This part guides the two racks of a cup gripper, which one pinion moves in opposite directions. Datum: the gripper body's end face, z = 0, and its axis.

- Body: 59 across, M3 threads at (±11, ±22.5).
- Pinion: 20 across, teeth from z 26 to 35.5.
- Brass racks: 8 wide, 10 high, along x, centred at y ±12; their tops lie 0.05 under a cover at z 36. The cover needs M3 threads at x ±20.
- Jaws on the racks come in to x ±28, above z 19.
- Front plate at y 19: M2.5 screws at x ±10, z 32, reaching in 2.5 mm. A 2 mm LED at x 12, z 23.6; its leads enter the body at (12, 12).
- Each rack pushes with up to 50 N, against fingers 98 mm farther out, and keeps at least 30 mm of guidance.
- Thousands of strokes without grease near food; 200 a year.

Dry sliding settles the material. Brass racks run well on a hard anodised face, and 6061 takes that coating and machines easily.

I turn a 59 mm cylinder to match the body, then mill its outer part to a block 55 × 38 mm. The block ends just short of where the jaws come in, and beside it the four screws find room for their heads, sunk 3.2 mm. Beyond the block's ends I mill the cylinder's shoulder, which reaches x ±29.5, down to z 18.5. This gives the jaws 0.5 mm at both. A 56 mm block with its shoulder at z 19 would leave them no gap: fully in, they would touch the block's ends and scrape over the shoulder.

The rack ways are 8.1 wide and 10.1 deep, open at the top and closed by the cover. Both are milled in one set-up, so that they stay parallel. They cut into the 21 mm pinion bore, which is where the teeth mesh. At full push a rack tilts with 50 × 0.098 = 4.9 N m. Over the 33 mm that stay guided, this presses way and cover with roughly 3.5 MPa at their ends.

Outside each way, 2.95 mm of wall remains, just more than the plate's screws need. The LED's hole runs under the way and meets a drilled lead way from below. A flat at y = 26.5 faces the front.

The part in build123d (millimetres):

```python
"""Gripper head. The gripper body's end face, the brief's z = 0, lies at z = 51 here."""

from functools import cache
from math import acos, sin, tan
from types import SimpleNamespace as Sizes
from build123d import *

X, Y, Z = Vector(1, 0, 0), Vector(0, 1, 0), Vector(0, 0, 1)
SIDES = (1, -1)
GRIP_D = 59
GRIP_Z = (7, 51, 70, 87)
GRIP_BLOCK = (55, 38)  # its ends stay 0.5 clear of the jaws, which come in to x = 28 and -28
JAW_GAP = 0.5  # under the jaws, which run at the height GRIP_Z[2]
MODULE = 1
PINION_TEETH = 18
RACK = (8, 10)
PITCH_R = MODULE * PINION_TEETH / 2
RACK_Y = PITCH_R - MODULE


def outline(*corners):
    """A face through corners (u, v), each rounded by a third number, or chamfered by a negative one."""
    ends, edges = [], []
    for k, corner in enumerate(corners):
        here, size = Vector(*corner[:2]), corner[2] if len(corner) > 2 else 0
        back, on = ((Vector(*corners[(k + step) % len(corners)][:2]) - here).normalized() for step in (-1, 1))
        half = acos(back.dot(on)) / 2
        leg = size / tan(half) if size > 0 else -size
        middle = here + (back + on).normalized() * (size / sin(half) - size) if size > 0 else None
        ends.append((here + back * leg, middle, here + on * leg))
    for (start, middle, end), following in zip(ends, ends[1:] + ends[:1]):
        if (end - start).length > 1e-6:
            edges.append(Edge.make_three_point_arc(start, middle, end) if middle else Edge.make_line(start, end))
        if (following[0] - end).length > 1e-6:
            edges.append(Edge.make_line(end, following[0]))
    return Face(Wire(edges))


def oblong(w, h, r=0, at=(0, 0)):
    return outline(*[(at[0] + a * w / 2, at[1] + b * h / 2, r) for a, b in ((-1, -1), (1, -1), (1, 1), (-1, 1))])


def disc(d, at=(0, 0)):
    return Face(Wire.make_circle(d / 2, Plane((*at, 0))))


def prism(faces, axis, start, end, mode=Mode.ADD):
    """Extrudes faces along an axis. They are drawn in (y, z) for X, (x, z) for Y and (x, y) for Z."""
    plane = Plane.YZ.offset(start) if axis == X else Plane.XZ.offset(-start) if axis == Y else Plane.XY.offset(start)
    extrude([plane * face for face in (faces if isinstance(faces, list) else [faces])], end - start, dir=axis, mode=mode)


def cut(faces, axis, start, end):
    prism(faces, axis, start, end, Mode.SUBTRACT)


def lathe(*corners, at=Location(), mode=Mode.ADD):
    """Revolves corners (diameter, z, rounding) about the z axis of `at`."""
    section = at * (Plane.XZ * outline(*[(d / 2, *rest) for d, *rest in corners]))
    revolve(section, Axis(at.position, at.z_axis.direction), mode=mode)


def sleeve(d, bore, start, end, edge=0, at=Location(), mode=Mode.ADD):
    lathe((bore, start), (d, start, edge), (d, end, edge), (bore, end), at=at, mode=mode)


def facing(at, way, x=None):
    """A place whose z axis points along `way`."""
    way = Vector(way).normalized()
    return Plane(Vector(at), x_dir=x or (X if abs(way.X) < 0.9 else Y).cross(way).cross(way) * -1, z_dir=way).location


PITCH = {2.5: 0.45, 3: 0.5, 4: 0.7, 5: 0.8, 6: 1, 8: 1.25}
CLEAR = {2.5: 2.9, 3: 3.4, 4: 4.5, 5: 5.5, 6: 6.6, 8: 9}


def hole(at, along, d, depth, sink=0, ream=0):
    return Sizes(at=Vector(at), along=Vector(along), d=d, depth=depth, sink=sink, ream=ream, tap=0, thread=0)


def tapped(at, along, m, thread):
    return Sizes(at=Vector(at), along=Vector(along), d=round((m - PITCH[m]) * 20) / 20, depth=thread + 2 * PITCH[m], sink=0, ream=0, tap=m, thread=thread)


def drill(holes, point=True):
    """Cuts drilled, tapped, reamed and countersunk holes. A thread is drawn plain, at its major diameter."""
    tools = []
    for h in holes:
        wide, deep = h.tap or h.ream or h.d, h.thread or h.depth - 0.5
        mouth = [(h.sink, 0), (wide, (h.sink - wide) / 2)] if h.sink else [(wide, 0)]
        corners = [(0, 0), *mouth, *[(wide, deep), (h.d, deep)] * (wide > h.d), (h.d, h.depth), (0, h.depth + 0.3 * h.d * point)]
        section = facing(h.at, h.along) * (Plane.XZ * outline(*[(d / 2, z) for d, z in corners]))
        tools.append(Solid.revolve(section, 360, Axis(h.at, h.along)))
    add(tools, mode=Mode.SUBTRACT)


def square(dx, dy=None, at=(0, 0)):
    return [(at[0] + a * dx / 2, at[1] + b * (dx if dy is None else dy) / 2) for a in SIDES for b in SIDES]


def discs(d, spots):
    return [disc(d, at) for at in spots]


HEAD_SPOTS, HEAD_SEAT, HEAD_BORE, FACET_Y = square(22, 45), GRIP_Z[2] - 3.2, 6, 26.5
FRONT_PLATE_Y = GRIP_BLOCK[1] / 2
FRONT_PLATE_SCREWS = [(side * 10, GRIP_Z[3] - 4) for side in SIDES]
LED_AT, LED_D, LED_WAY = (12, GRIP_Z[2] + 4.6), 2, (12, 12)  # the gripper's status LED, and where its leads run down to the motor's driver
COVER_SPOTS, PINION_ROOM, RACK_WAY = [(-20, 0), (20, 0)], 21, (RACK[0] + 0.1, RACK[1] + 0.1)
GRIP_HEAD_HOLES = [*[hole((*spot, GRIP_Z[2]), -Z, CLEAR[3], 20) for spot in HEAD_SPOTS], *[tapped((*spot, GRIP_Z[3]), -Z, 3, 7) for spot in COVER_SPOTS]]
GRIP_FRONT_HOLES = [*[tapped((x, FRONT_PLATE_Y, z), -Y, 2.5, 4) for x, z in FRONT_PLATE_SCREWS], hole((LED_AT[0], FRONT_PLATE_Y, LED_AT[1]), -Y, LED_D + 0.1, FRONT_PLATE_Y - LED_WAY[1])]
LED_WAY_HOLES = [hole((*LED_WAY, GRIP_Z[1]), Z, 2.5, LED_AT[1] - GRIP_Z[1])]


@cache
def make_gripper_head():
    with BuildPart() as head:
        sleeve(GRIP_D, 0, GRIP_Z[1], GRIP_Z[2])
        prism(oblong(*GRIP_BLOCK), Z, GRIP_Z[2], GRIP_Z[3])
        prism(disc(GRIP_D), Z, GRIP_Z[1], GRIP_Z[3], Mode.INTERSECT)
        cut([oblong(4, GRIP_D, at=(side * (GRIP_BLOCK[0] / 2 + 2), 0)) for side in SIDES], Z, GRIP_Z[2] - JAW_GAP, GRIP_Z[2])
        cut(disc(PINION_ROOM), Z, GRIP_Z[1], GRIP_Z[3])
        cut([oblong(GRIP_D, RACK_WAY[0], at=(0, side * (RACK_Y + RACK[0] / 2))) for side in SIDES], Z, GRIP_Z[3] - RACK_WAY[1], GRIP_Z[3])
        cut(discs(HEAD_BORE, HEAD_SPOTS), Z, HEAD_SEAT, GRIP_Z[2])
        cut(oblong(GRIP_D, 10, at=(0, FACET_Y + 5)), Z, GRIP_Z[1], GRIP_Z[2])
        drill(GRIP_HEAD_HOLES + GRIP_FRONT_HOLES + LED_WAY_HOLES)
    return head.part


result = make_gripper_head()
```
